Two of these gears, one on each side of a single-start worm (module 0.8, 8 mm pitch diameter), close a toy gripper's fingers with up to 0.14 N m each, and each must let its finger give way at about 10 N, 27.5 mm from the pin, and then find its old place again. Each turns on a 2 mm pin, 11.2 mm from the worm's axis, inside a link's fork whose inner faces lie 4.3 mm either side of the middle and whose root is 8.6 mm from the pin; across one face, through the pin's axis, runs a ridge 0.6 mm high and 2 mm wide at its foot, with flanks leaning 40° from that axis. A spring 6.4 mm across, of 0.8 mm wire, pushes from the other face with 22 N at 6 mm length and 26 N at 5.4 mm; the link swings through 55°, and 40,000 are needed yearly.

The centre distance leaves a pitch radius of 11.2 − 4 = 7.2 mm, so the wheel has 18 teeth. I mould it in acetal, which slides on the pin and on the ridge.

The wheel is its own clutch. A groove across its hub sits on the ridge under the spring. Forced, it climbs the flank: 26 N × cot 40° × 5.8 mm = 0.18 N m, or 6.5 N at the finger before friction, which raises it toward 10 N. That needs testing, but it already exceeds the closing torque.

The wheel is 7.9 mm high in a gap of 8.6 mm, so it can lift by the ridge's 0.6 mm. The spring lies in a ring-shaped pocket 5.3 mm deep, because there is no room beside the wheel.

On opposite sides of a worm the teeth must stand half a pitch apart. A second groove at 90° gives that, since 90° is 4.5 tooth pitches, so one part serves both fingers. The link swings less than 90°, so it always drops back into its own groove.

The model, in FreeCAD:

```python
"""Grip wheel. A clutch spring presses one of its two grooves onto the link's tooth: a finger that is forced with about 10 N lifts it out.
The link turns less than a right angle, so it drops back into the same groove; the other groove sets the teeth half a pitch on, for the other finger."""

import math
import FreeCAD as App
import Part
from FreeCAD import Vector

DRAFT = 0.8
RUN = 0.12
PIN = 2.0
PIN_BORE = PIN + RUN


def tan(degrees):
    return math.tan(math.radians(degrees))


def both(half):
    """Corners of the half at +x, completed by their mirror image."""
    return half + [(-x, y) for x, y in reversed(half)]


COARSE = 0.8
PRESSURE, THINNING = 20, 0.13  # every tooth is thinned by so many modules
SPRING_L = 6.0
SPRING_D = 6.4
DOG_H = 0.6
GRIP_Z = 18


def polar(radius, degrees):
    return radius * math.cos(math.radians(degrees)), radius * math.sin(math.radians(degrees))


def teeth(module, count, z0, z1):
    """An involute spur wheel with fully rounded roots and a tooth on +x."""
    angle = math.radians(PRESSURE)
    pitch = module * count / 2
    base, root, tip = pitch * math.cos(angle), pitch - module * 1.25, pitch + module

    def half(radius):
        roll = math.acos(min(base / radius, 1))
        return math.degrees((math.pi / 2 - THINNING) / count + math.tan(angle) - angle - math.tan(roll) + roll)

    def at(radius, side, tooth):
        return Vector(*polar(radius, 360 * tooth / count + side * half(radius)), z0)

    low = max(base, root + 0.4 * module)
    flank, edges = (low, 0.55 * low + 0.45 * tip, tip), []
    for k in range(count):
        edges.append(Part.Arc(*[at(r, -1, k) for r in flank]).toShape())
        edges.append(Part.LineSegment(at(tip, -1, k), at(tip, 1, k)).toShape())
        edges.append(Part.Arc(*[at(r, 1, k) for r in flank[::-1]]).toShape())
        edges.append(Part.Arc(at(low, 1, k), at(root, 0, k + 0.5), at(low, -1, k + 1)).toShape())
    return Part.Face(Part.Wire(edges)).extrude(Vector(0, 0, z1 - z0))


def bore(d, z0, z1):
    """A running bore, chamfered at both ends."""
    r, c = d / 2, 0.25
    return Part.makeCylinder(r, z1 - z0 - 2 * c, Vector(0, 0, z0 + c)).multiFuse([
        Part.makeCone(r + c, r, c, Vector(0, 0, z0)),
        Part.makeCone(r, r + c, c, Vector(0, 0, z1 - c)),
    ])


def dog(grow, lean):
    """Section of a slip clutch's face tooth, whose flanks lean so far from the axis."""
    return both([(1.0 + grow + 0.1 * tan(lean), -0.1), (1.0 + grow - (DOG_H + grow) * tan(lean), DOG_H + grow)])


PRONG_IN = 4.3
PRONG_R = 5.8
GRIP_FLANK = 40
GRIP_WHEEL_TOP = PRONG_IN - DOG_H - 0.1

top, floor = GRIP_WHEEL_TOP, PRONG_IN - SPRING_L

# the grooves lie in a hub, so that both hold alike
hub_h = PRONG_IN - top
hub = Part.makeCone(PRONG_R, PRONG_R + hub_h * tan(DRAFT), hub_h, Vector(0, 0, -PRONG_IN))
wheel = teeth(COARSE, GRIP_Z, -top, top).fuse(hub)

corners = [Vector(-10, y, z - PRONG_IN) for y, z in dog(0.04, GRIP_FLANK)]
groove = Part.Face(Part.makePolygon(corners + corners[:1])).extrude(Vector(20, 0, 0))
for turn in (0, 90):
    wheel = wheel.cut(groove.rotated(Vector(0, 0, 0), Vector(0, 0, 1), turn))

spring_room = Part.makeCone(SPRING_D / 2 + 0.1, SPRING_D / 2 + 0.18, top - floor, Vector(0, 0, floor))
spring_core = Part.makeCone(2.18, 2.1, top - floor, Vector(0, 0, floor))
wheel = wheel.cut(spring_room.cut(spring_core))
wheel = wheel.cut(bore(PIN_BORE, -PRONG_IN, top))

result = wheel.removeSplitter()
Part.show(result)
```
